In a plasma chamber the live electrode is a thin plate that heats up in use. This part holds it from above and leads its heat and RF current to a cooled carrier at the rear.

Datum: the chamber's axis, on the carrier's front face.

- Chamber bore 120. Keep at least 3 from its wall.
- The aluminium plate is 110 wide and 5 thick, with its upper face 16.5 above the axis. It reaches 170 forward and 21 back under the carrier, weighs 0.28 kg, and has countersunk M4 holes on its middle line at 20, 56, 92 and 128 forward.
- The carrier's face spans 17 to 49 above the axis. It has M5 threads at ±21 across, 25 up, and open wells with earthed screw heads that the plasma must not reach.
- Up to 75 W enters the plate, spread over its length. Keep its front as cool as the room allows.
- Plate and part come out together through the chamber's mouth, with one long key.
- Vacuum, oxygen plasma. The M4 and M5 screws are bored along their axes, and a groove across the carrier's face vents its wells, so that no gas is trapped. Yearly need: 120.

Heat sets the section. Of 75 W spread over the plate's 191 mm, 67 W enter in front of the carrier's face. With these, the 5 mm plate alone (550 mm²) would run 67 × 0.17 / (2 × 167 × 0.00055) = 62 K hotter in front than at the carrier. A spine 24 wide, 32.5 high and 140 long adds 780 mm² and brings this to about 27 K, if heat passes freely between the two.

The part is milled from 6061 plate in one piece, since a joint between spine and flange would hold back heat in vacuum.

- **Flange, 8 thick:** it follows the bore at a distance of 3, covers the wells in the carrier, and meets the carrier's face widely.
- **Two holes for M5, at ±21:** they lie beside the spine and above the plate, so a straight key from the mouth reaches both.
- **Inner corners R4.2:** they end 0.5 short of the M5 screws' heads.
- **Four M4 threads, 9 deep,** pull the plate against the spine.
- **Surface:** hard anodised against the plasma, but bare where plate and carrier touch it, for current and heat.

The part in build123d (millimetres):

```python
"""Electrode rib. It stays on the live plate and comes out with it. Origin: the chamber's axis on the carrier's front face."""

from build123d import *

UP = (0, 0, 1)
FRONT = (0, -1, 0)
REAR = (0, 1, 0)
RIGHT = (1, 0, 0)
ON_FACE = (Align.CENTER, Align.CENTER, Align.MIN)
SIDES = (-1, 1)
PITCH = {3: 0.5, 4: 0.7, 5: 0.8, 6: 1, 8: 1.25}
CLEAR = {3: 3.4, 4: 4.5, 5: 5.5, 6: 6.6}
CASE = 500
PANEL_SET_BACK = 2
PANEL_OUT = CASE / 2 - PANEL_SET_BACK
BORE = 120
RIM_PROUD = 8
RIM_Y = -PANEL_OUT - RIM_PROUD
CHAMBER_L = 214
CAP_Y = RIM_Y + CHAMBER_L
CAP_SPIGOT = 2
CAP_IN = CAP_Y - CAP_SPIGOT
ELECTRODE_T = 5
UPPER_UNDER = 11.5
UPPER_TOP = UPPER_UNDER + ELECTRODE_T
DARK_SPACE = 3  # too narrow for a glow
CERAMIC_T = 6
CARRIER_T = 18
CARRIER_TOP = 49
CARRIER_REAR = CAP_IN - CERAMIC_T
CARRIER_FRONT = CARRIER_REAR - CARRIER_T
RIB_W, RIB_L, RIB_FLANGE, RIB_SCREWS = 24, 140, 8, [(s * 21, 25) for s in SIDES]  # a long key reaches both screws through the door
UPPER_SCREWS = [CARRIER_FRONT - 20 - 36 * k for k in range(4)]


def at(point, way=UP, across=None):
    """The place at point whose z axis points along way."""
    return Plane(origin=point, x_dir=across or (REAR if way[0] else RIGHT), z_dir=way).location


def drill(points, way, d, depth):
    """Holes in the part being built, entering at points along way."""
    with Locations(*[at(p, way) for p in points]):
        Cylinder(d / 2, depth, align=ON_FACE, mode=Mode.SUBTRACT)


def tap(points, way, m, depth, pitch=None):
    """Blind threads; the core hole runs two pitches deeper."""
    pitch = pitch or PITCH[m]
    drill(points, way, m, depth)
    drill(points, way, round(m - pitch, 1), depth + 2 * pitch)


def carrier_outline(under):
    """It keeps a dark space from the wall, and grows toward the front."""
    with BuildSketch(Plane.XZ) as outline:
        Circle(BORE / 2 - DARK_SPACE)
        with Locations((0, under)):
            Rectangle(BORE, CARRIER_TOP - under, align=(Align.CENTER, Align.MIN), mode=Mode.INTERSECT)
        fillet(outline.vertices(), 2)
    return outline.sketch


with BuildPart() as rib:
    extrude(carrier_outline(UPPER_TOP), RIB_L)
    with BuildSketch() as plan:
        Rectangle(BORE, RIB_FLANGE, align=(Align.CENTER, Align.MAX))
        Rectangle(RIB_W, RIB_L, align=(Align.CENTER, Align.MAX))
        fillet([corner for corner in plan.vertices() if abs(corner.X) < RIB_W and corner.Y < 0], 4.2)
    extrude(amount=BORE, mode=Mode.INTERSECT)
    drill([(u, 0, w) for u, w in RIB_SCREWS], FRONT, CLEAR[5], RIB_FLANGE)
    tap([(0, y - CARRIER_FRONT, UPPER_TOP) for y in UPPER_SCREWS], UP, 4, 9)

result = rib.part
```
